A model winch needs a spool for 2.2 m of 1.1 mm braided line. It sits on a steel shaft with the 25-tooth servo spline: 5.9 mm across, 5.3 at the root, with V grooves. From the top of the housing, the spline runs from 0.3 to 4.0 mm and ends in an M3 thread. The screw is M3 x 6 with a head 5.5 mm across and 3 high. The spool must not touch the housing. It may reach 19 mm above it and 24 mm across. At stall the shaft gives 2.0 N m and the line pulls up to 282 N. The line's end is held by a stopper knot about 6 mm across, which must stay clear of the line's turns. Mud and water reach it. Build rate: 1,500 a year.

Twelve turns of 1.1 mm line need 13.2 mm between the flanges. With two flanges of 1.3 mm the spool is 15.8 mm high. Three nested layers on a 13 mm core hold 1.8 m, the knots and the free end take about 0.1 m, and five more turns take the rest. They stand 0.05 mm above the 20.8 mm flanges, which I accept.

It is turned from 6061-T6 bar, broached and anodised. The socket is 3.8 mm deep, so the spool rides 0.2 mm above the housing. At 2.0 N m the spline flanks carry about 710 N at 2.8 mm radius. Over 25 teeth, 0.25 mm deep and 3.1 mm long, that is about 37 MPa.

A 1.6 mm web over the socket is clamped to the shaft's end by the screw. Above it a 6.4 mm bore takes the screw's head and, higher up, the knot. The line reaches the core through a 1.6 mm cross hole. When the line is nearly all out, it bends over the hole's outer mouth under up to 282 N, and a sharp edge there can cut it. The outer mouth therefore has a 0.5 mm radius. The inner one, where the line runs straight in from its knot, is deburred before anodising.

The model, in CadQuery:

```python
"""Spool. z = 0 is its lower face, 0.2 above the top of the housing. SPOOL_Z and SHAFT_TOP are heights in the whole winch, where the top of the housing is at 42.2."""

import math
import cadquery as cq

LEAD_IN = 0.3
FINE_BREAK = 0.1
SPLINE_TEETH = 25
SPLINE_D = 5.9
SPLINE_ROOT = 5.3
SHAFT_TOP = 46.2
SPLINE_GROOVE = (0.06, 0.62)
SOCKET_D, SOCKET_BORE, SOCKET_PLAY = 5.96, 5.4, 0.03  # the spool's 25-tooth socket, with its play at each flank before coating
SPOOL_Z, SPOOL_H, FLANGE_D, FLANGE_T, FLANGE_BREAK = 42.4, 15.8, 20.8, 1.3, 0.2
SPOOL_BORE, SPOOL_SINK = 6.4, 9.0
CORE_D, SPOOL_WEB, SPOOL_SCREW_CLEAR, LINE_HOLE_D, LINE_HOLE_Z = 13.0, 1.6, 3.2, 1.6, 12.0
MOUTH_R = 0.5  # the line bends over the cross hole's outer mouth; the inner one is deburred
LINE_D = 1.1
LINE_LAYERS = 3
LAYER_STEP = 0.95
WOUND_R = CORE_D / 2 + LINE_D + (LINE_LAYERS - 1) * LAYER_STEP


def polar(r, angle):
    return r * math.cos(angle), r * math.sin(angle)


def serration(outer_d, inner_d, play=0.0):
    """The corners of the spline, or of its socket, whose flanks stand off by the play: four for each V groove."""
    def half_angle(d):
        across = SPLINE_GROOVE[0] + (SPLINE_GROOVE[1] - SPLINE_GROOVE[0]) * (d - SPLINE_ROOT) / (SPLINE_D - SPLINE_ROOT)
        return (across - 2 * play) / d

    groove = [(outer_d, -1), (inner_d, -1), (inner_d, 1), (outer_d, 1)]
    return [polar(d / 2, 2 * math.pi * k / SPLINE_TEETH + side * half_angle(d)) for k in range(SPLINE_TEETH) for d, side in groove]


SOCKET_DEPTH = SHAFT_TOP - SPOOL_Z

# drawn on the -x side, so that the core's seam lies away from the cross hole
groove = (
    cq.Workplane("XZ")
    .polyline([
        (-CORE_D / 2, FLANGE_T),
        (-FLANGE_D, FLANGE_T),
        (-FLANGE_D, SPOOL_H - FLANGE_T),
        (-CORE_D / 2, SPOOL_H - FLANGE_T),
    ])
    .close()
    .revolve(360, (0, 0, 0), (0, 1, 0))
)
spool = (
    cq.Workplane("XY")
    .circle(FLANGE_D / 2)
    .extrude(SPOOL_H)
    .cut(groove)
    .edges("%CIRCLE")
    .filter(lambda e: e.radius() > WOUND_R)
    .chamfer(FLANGE_BREAK)
)
spool = (
    spool.faces(">Z").workplane(origin=(0, 0, SPOOL_H))
    .cskHole(SPOOL_BORE, SPOOL_SINK, 90, depth=SPOOL_H - SOCKET_DEPTH - SPOOL_WEB)
    .faces(">Z").workplane(origin=(0, 0, SPOOL_H))
    .hole(SPOOL_SCREW_CLEAR)
)

socket = cq.Workplane("XY").polyline(serration(SOCKET_D, SOCKET_BORE, SOCKET_PLAY)).close().extrude(SOCKET_DEPTH)
lead_in = cq.Solid.makeCone(SOCKET_D / 2 + FINE_BREAK, SOCKET_D / 2 - LEAD_IN, FINE_BREAK + LEAD_IN)
line_hole = cq.Workplane("YZ", origin=(0, 0, LINE_HOLE_Z)).circle(LINE_HOLE_D / 2).extrude(CORE_D)

mouth = (CORE_D / 2, 0, LINE_HOLE_Z)
result = (
    spool.cut(socket)
    .cut(lead_in)
    .cut(line_hole)
    .edges(cq.selectors.NearestToPointSelector(mouth))
    .fillet(MOUTH_R)
)
```
